A prosthetic thumb bends by motor and swings sideways by hand. This part joins both movements. Datum: where the two axes cross at right angles; forward is along the swing axis to the fingers.

Behind is a fixed post, 7.5 mm thick, its front face 7 mm behind the datum, with a 6 mm bore. A seat 1.2 mm deep in its rear holds a disc spring, which a 9 mm washer on your part must squeeze to 0.79 mm. Two 2 mm stop pins stand 1.8 mm out of the front face, 6.8 mm from the swing axis and 146.3 degrees apart round the belly side; the swing between them is 70 degrees.

The thumb's fork is 7 mm wide inside and turns on a 4 mm pin through the datum. The thumb points forward and to the back side, 20 degrees off the swing axis when shut and 80 when open; between the fork's sides its drive starts 6.5 mm along the thumb from the datum, but up to 9 mm only the rod lies more than 2.6 mm to the belly side of the thumb's middle line. A 2 mm thick rod pulls with 295 N on a 2 mm pin, 7.3 mm forward and 6.1 mm to the belly side. The thumb presses 32 N at 81 mm. 50 a year.

The thumb's whole bending moment passes through a pin that must fit a 6 mm bore: 32 N x 81 mm, plus the 7 mm to the post, is about 2.8 N m. On a 5.96 mm pin with an M3 thread inside, that is about 144 MPa. Plastic is out, and aluminium would wear, so it is stainless 303. The pin is turned, and the blade is milled on the same bar.

The stops settle the blade's width. Of 146.3 degrees, 70 are swing, so the blade may fill 38.1 to each side: 6.8 x sin 38.1° - 1 = 3.2 mm. At 6.4 mm wide it also runs in the fork with 0.3 mm a side.

The pin is 7.09 mm long. Its end is the washer's seat, so the pin's length, and not the screw, sets the spring's squeeze and the friction of the swing.

The front of the blade has a 2.4 mm slot for the rod, with 2 mm cheeks. The rod's pin presses on them with 295 / (2 x 2 x 2) = 37 MPa.

CAD program (build123d, mm):

```python
"""Thumb carrier. Turned about Z, the swing axis; Y points to the back of the thumb."""

import math
from build123d import *

def toward(radius, angle):
    return radius * math.cos(math.radians(angle)), radius * math.sin(math.radians(angle))


def both(width):
    return -width / 2, width / 2


PIN_GRIP = 0.02
RUN = 0.05
SLOT_W = 2.4
PIN_D = 2
KNUCKLE_D = 4
THUMB_CRANK = toward(9.5, -40)  # on the carrier
BLADE_W, BLADE_R, BLADE_X, BLADE_TOP, BLADE_STEP, SWING_D, SWING_TAP = 6.4, 8.6, (-7, 9.7), 4.3, (4, -3.6), 6, 8
POST_T = 7.5
SPRING_SEAT = (12.7, 1.2)
DISC_SET = 0.79
CUT, KEEP = Mode.SUBTRACT, Mode.INTERSECT
STANDING = (Align.CENTER, Align.CENTER, Align.MIN)
FAR = 300


def block(x, y, z, mode=Mode.ADD):
    """A box between two values on each axis."""
    with Locations(Vector(*(sum(span) / 2 for span in (x, y, z)))):
        Box(*(abs(span[1] - span[0]) for span in (x, y, z)), mode=mode)


def boss(d, a, b, mode=Mode.ADD):
    """A cylinder from point a to point b."""
    way = Vector(b) - Vector(a)
    with Locations(Plane(a, z_dir=way)):
        Cylinder(d / 2, way.length, align=STANDING, mode=mode)


def bore(d, a, b):
    boss(d, a, b, CUT)


def drilled(d, at, way, depth):
    """A blind hole that ends in the drill's point."""
    with BuildSketch(Plane(at, z_dir=Plane(at, z_dir=way).x_dir, x_dir=way)) as half:
        Polygon((0, 0), (depth + 0.3 * d, 0), (depth, d / 2), (0, d / 2), align=None)
    revolve(half.sketch, Axis(at, way), mode=CUT)


def polygon(points):
    """A face through corners (u, v) or (u, v, radius)."""
    face = Face(Wire.make_polygon([p[:2] for p in points]))
    for u, v, r in (p for p in points if len(p) == 3):
        face = face.fillet_2d(r, [face.vertices().sort_by_distance((u, v, 0))[0]])
    return face if face.normal_at().Z > 0 else -face


def turned(profile, mode=Mode.ADD):
    """Revolves corners (diameter, z) or (diameter, z, radius) about Z."""
    revolve(Plane.XZ * polygon([(p[0] / 2, *p[1:]) for p in profile]), Axis.Z, mode=mode)


CARRIER_END = BLADE_X[0] - POST_T + SPRING_SEAT[1] - DISC_SET  # the washer seats here, with the spring squeezed
CARRIER_PROFILE = [(SWING_D - 0.64, CARRIER_END), (SWING_D - 0.04, CARRIER_END + 0.3), (SWING_D - 0.04, BLADE_X[0]), (2 * BLADE_R, BLADE_X[0]), (2 * BLADE_R, BLADE_X[1])]

with BuildPart() as carrier:
    turned([(0, CARRIER_END), *CARRIER_PROFILE, (0, BLADE_X[1])])
    block(both(BLADE_W), (-FAR, BLADE_TOP), both(FAR), KEEP)
    block(both(FAR), (BLADE_STEP[1], FAR), (BLADE_STEP[0], FAR), CUT)
    block(both(SLOT_W), both(FAR), (BLADE_STEP[0], FAR), CUT)
    bore(KNUCKLE_D + RUN, (-BLADE_W, 0, 0), (BLADE_W, 0, 0))
    bore(PIN_D - PIN_GRIP, (-BLADE_W, THUMB_CRANK[1], THUMB_CRANK[0]), (BLADE_W, THUMB_CRANK[1], THUMB_CRANK[0]))
    drilled(3, (0, 0, CARRIER_END), (0, 0, 1), SWING_TAP)  # M3

result = carrier.part
```
